- Lines the heel of a leg brace's foot shell, so that a 66 mm wide heel sits softly in it.
- Datum: middle of the shell's floor; x back, z up, in mm.
- Shell inside: side walls at y = ±35 at x = 105, each opening 4° toward the toes; back wall at x = 150, z = 26, leaning 14° toward the toes as it rises. Corners: radius 13.5 from floor to sides, 30 from sides to back.
- Shell's upper rim, x/z: 20/4, 69/54, 112/64, 149/69. Behind and under the heel the shell is cut away below 150/28, 129/14 and 108/-4.
- The sole has its own pad between the side walls.
- Sweat and rubbing all day; it is glued to the shell, so it is cleaned in place.
- 400 a year, each cut for one wearer.

The heel leaves (70 − 66) / 2 = 2 mm on each side, so the lining is 2 mm foam. Each one is for a single wearer, which rules out a moulded cup with its own tool. The shell's sides and back are flats joined by rolled bends, so a flat sheet follows them without stretching, and I laser-cut it flat and glue it in.

It covers both side walls and the back as one strip, and turns in along the 13.5 mm radius toward the floor. It stops where the floor becomes flat, since the sole's pad lies there. Its edges stand about 3 to 5 mm beyond the shell's rim, above and round the heel cut-out, so skin meets foam and not a hard printed edge. Where the floor's radius meets each heel corner, at about x = 125 and z = 13.5, both bends of the lining run on until they meet. If each stopped where the other begins, a notch about 12 mm long and 8 mm high would leave some 4 mm of the shell's edge bare on each side. The flat pattern is filled there too, out to the line of the edges beside it; the shell curves both ways by only about 0.2 mm there, which the foam takes up.

CAD program (FreeCAD, mm):

```python
"""Heel lining."""

import math

import FreeCAD as App
import Part
from FreeCAD import Vector

INSOLE_Z = 11
INSOLE_SLOPE = 5
HEEL_X, HEEL_HALF, HEEL_FLARE, SOLE_R, HEEL_R = 105, 35, 4, 13.5, 30  # the shell is under 84 wide here, and goes into an extra-wide shoe
LINING = 2
HEEL_BACK = (150, 26)
HEEL_LEAN = 14
LINING_TRIM = (((14, 17.5), (29, 27), (40, 43), (50, 62), (61, 74), (74, 79), (106, 89), (142, 98)), ((165, 98),),
               ((163, 57), (149, 47), (131, 33), (119, 22), (113, 14)), ((113, 2),), ((15, 2),))


def polar(r, angle, centre=(0, 0)):
    return (centre[0] + r * math.cos(math.radians(angle)), centre[1] + r * math.sin(math.radians(angle)))


def curve(runs):
    """A closed line of smooth runs, joined by straights."""
    runs, edges = [[Vector(*p, 0) for p in run] for run in runs], []
    for run, after in zip(runs, runs[1:] + runs[:1]):
        if len(run) > 1:
            spline = Part.BSplineCurve()
            spline.interpolate(run)
            edges.append(spline.toShape())
        edges.append(Part.makeLine(run[-1], after[0]))
    return Part.Wire(edges)


def slab(face, z0, z1):
    return face.translated(Vector(0, 0, z0)).extrude(Vector(0, 0, z1 - z0))


FAR = 560  # beyond any piece


def trim(runs):
    """All that lies within a trim line, seen from the side."""
    return slab(Part.Face(curve(runs)), -120, 120).rotated(Vector(0, 0, 0), Vector(1, 0, 0), 90)


def facing(flat):
    return Vector(*polar(math.cos(math.radians(flat[4])), flat[3]), math.sin(math.radians(flat[4])))


def grown_by(flats, out):
    return tuple((*(Vector(*flat[:3]) + facing(flat) * out), *flat[3:5], *(r + out for r in flat[5:])) for flat in flats)


def bends_of(flats):
    """Each bend: a frame on its axis with X toward where it begins, its radius, and its angle."""
    bends = []
    for a, b in zip(flats, flats[1:]):
        m, n, r = facing(a), facing(b), a[5]
        axis = m.cross(n)
        at = n.cross(axis) * (m.dot(Vector(*a[:3])) - r) + axis.cross(m) * (n.dot(Vector(*b[:3])) - r) + axis * axis.dot(Vector(*a[:3]))
        at = at * (1 / axis.dot(axis))
        angle = math.degrees(m.getAngle(n))
        axis.normalize()
        bends.append((App.Placement(at, App.Rotation(m, axis.cross(m), axis, "ZXY")), r, angle))
    return bends


def room(flats):
    """All that lies within flats and their bends. Where two bends cross, both run on until they meet."""
    within = None
    for at, r, angle in bends_of(flats):
        start, end = Vector(r, 0, 0), Vector(*polar(r, angle), 0)
        arc = Part.Arc(start, Vector(*polar(r, angle / 2), 0), end).toShape()
        far = Part.makePolygon([end, Vector(*polar(FAR, angle + 90, end), 0), Vector(*polar(FAR, angle / 2 + 180), 0),
                                Vector(r, -FAR, 0), start])
        bend = slab(Part.Face(Part.Wire([arc, *far.Edges])), -FAR / 2, FAR / 2).transformed(at.toMatrix())
        within = within.common(bend).removeSplitter() if within else bend
    return within


INSOLE = App.Placement(Vector(0, 0, INSOLE_Z), App.Rotation(Vector(0, 1, 0), -INSOLE_SLOPE))

# Floor, outer wall, back, inner wall and floor again
FOOT_ROOM = ((0, 0, 0, 0, -90, SOLE_R), (HEEL_X, -HEEL_HALF, 0, HEEL_FLARE - 90, 0, HEEL_R), (HEEL_BACK[0], 0, HEEL_BACK[1], 0, HEEL_LEAN, HEEL_R),
             (HEEL_X, HEEL_HALF, 0, 90 - HEEL_FLARE, 0, SOLE_R), (0, 0, 0, 0, -90))
zone = trim(LINING_TRIM).transformed(INSOLE.inverse().toMatrix())
floor_edge = [polar(along, 180 - HEEL_FLARE, (HEEL_X, HEEL_HALF - SOLE_R)) for along in (-25, 120)]  # where the floor becomes flat
corners = [Vector(x, y, 0) for x, y in floor_edge] + [Vector(x, -y, 0) for x, y in floor_edge[::-1]]
floor = Part.Face(Part.makePolygon(corners + corners[:1]))

# The trimmed edges are drawn straight across the heel; the laser cuts them square to the sheet, along the line on the shell's side
part = room(FOOT_ROOM).common(zone).removeSplitter()
part = part.cut(room(grown_by(FOOT_ROOM, -LINING))).removeSplitter()
part = part.cut(slab(floor, -1, LINING + 1))  # the sole's pad lies there

result = part.removeSplitter()
Part.show(result)
```
